Please design the threaded anchor for an M30 x 3.5 stud on a radiator's inlet flange. The stud clamps the tank's oil elbow. When the radiator is taken off, the same stud carries a lifting sling, and one sling may bear the whole drained weight, 1.6 kN straight up. The flange is a level steel plate, 14 mm thick, with a plain 54 mm hole where the stud stands. The anchor sits at this hole and must stay below the flange's top face, which has to remain clear for the elbow. There is free room underneath. The radiator stands outdoors for its whole life, so rain that gets into the hole must run out again. The hole doesn't lead into the oil. We need 1,000 a year.

The flange is too thin for an M30 thread: 14 mm is less than half the stud's diameter. A boss turned from S235 gives 30 mm of thread, one full diameter.

It goes in from below. A 53.5 mm pilot, 3 mm high, centres it in the flange's hole, and a 66 mm shoulder bears on the underside. The sling therefore pulls the boss against the plate and not off it. The ring of contact is 6 mm wide, and 1,600 / (π / 4 x (66² - 54²)) = 1.4 MPa. The weld round the shoulder mainly has to hold the boss in place.

The pilot ends 11 mm below the flange's top, so a well is left round the stud. A 5 mm hole, drilled 21 mm from the centre, drains it. It runs through the whole boss and leaves over 3 mm of steel both to the thread and to the pilot's edge.

CAD program (CadQuery, mm):

```python
"""Stud boss."""

import cadquery as cq

STUD_D = 30
BOSS_SEAT_D = 53.5
BOSS_SEAT_H = 3
BOSS_D, BOSS_H, WEEP_D, WEEP_R = 66, 27, 5, 21  # its tapped boss under the flange, with a hole that drains the well

result = (
    cq.Workplane("XY")
    .circle(BOSS_D / 2)
    .extrude(-BOSS_H)
    .faces(">Z")
    .workplane()
    .circle(BOSS_SEAT_D / 2)
    .extrude(BOSS_SEAT_H)
    .faces(">Z")
    .workplane()
    .hole(STUD_D)
    .faces(">Z")
    .workplane()
    .pushPoints([(-WEEP_R, 0)])
    .hole(WEEP_D)
)
```
